Design the piece that keeps the lower end of a wound battery roll off the can's floor. The roll is 17.0 mm across and the can's bore is 17.5, with an inside radius of 0.35 where the wall meets the floor. Inside the roll, separator film overhangs the positive electrode by 1.0 mm.

Positions are from the can's axis. A nickel tab, 3 wide and 0.1 thick, lies on the floor and crosses the centre. At radius 8.17 it starts to bend up, and its inner face then rises at radius 8.42. Your piece slides in between tab and roll from the opposite side. A 2.0 mm welding electrode must reach the tab on the axis. Afterwards a tube, 2.9 across at its end, stands there and must not drop through. Everything is soaked in electrolyte. Height is precious. Make 5 million a year.

A flat disc of 0.2 mm PET film is enough, die-cut in one stroke. It is 17.2 across, a little more than the roll, with 0.15 a side in the straight bore. On the tab, 0.1 above the floor, its lower edge is still beside the can's corner radius, where the bore has narrowed to 8.645 from the axis: the gap there is only 0.045. That just clears, and it keeps the hole central within the 0.1 a side that the electrode has.

The 2.2 hole passes the 2.0 welding electrode and still carries the 2.9 tube.

A full disc would strike the upright tab, so one side is cut straight at radius 8.17, where the tab's bend begins. The flat is 5.4 long, 1.2 more than the tab on each side. A straight cut also needs no inside corner in the die, and shows which way round the disc goes.

The cost is a sliver of the roll's outermost 0.35 mm that the film does not cover. There the separators' 1.0 mm overhang alone keeps the positive electrode off the tab and floor.

The part in build123d (millimetres):

```python
"""Insulator. Under the roll: the welding electrode passes its hole, the negative tab its flat."""

from build123d import *

PET = 0.2
STRIP_T = 0.1
STRIP_BEND = 0.3
INSULATOR_D = 17.2
WELD_HOLE_D = 2.2
CATHODE_T, ANODE_T, SEPARATOR_T = 0.16, 0.17, 0.016
FOIL_T = 0.015
HALF_TURNS = 37
CORE_D = 3.6
PITCH = CATHODE_T + ANODE_T + 2 * SEPARATOR_T
FIRST_R = CORE_D / 2 + FOIL_T
ROLL_R = FIRST_R + (HALF_TURNS - 1) * PITCH / 2 + SEPARATOR_T + ANODE_T
HALF = STRIP_T / 2


def disc(diameter, thickness, bore=0):
    with BuildPart() as flat:
        with BuildSketch():
            Circle(diameter / 2)
            if bore:
                Circle(bore / 2, mode=Mode.SUBTRACT)
        extrude(amount=thickness)
    return flat.part


with BuildPart() as insulator:
    add(disc(INSULATOR_D, PET, WELD_HOLE_D))
    split(bisect_by=Plane.YZ.offset(ROLL_R - HALF - STRIP_BEND), keep=Keep.BOTTOM)

result = insulator.part
```
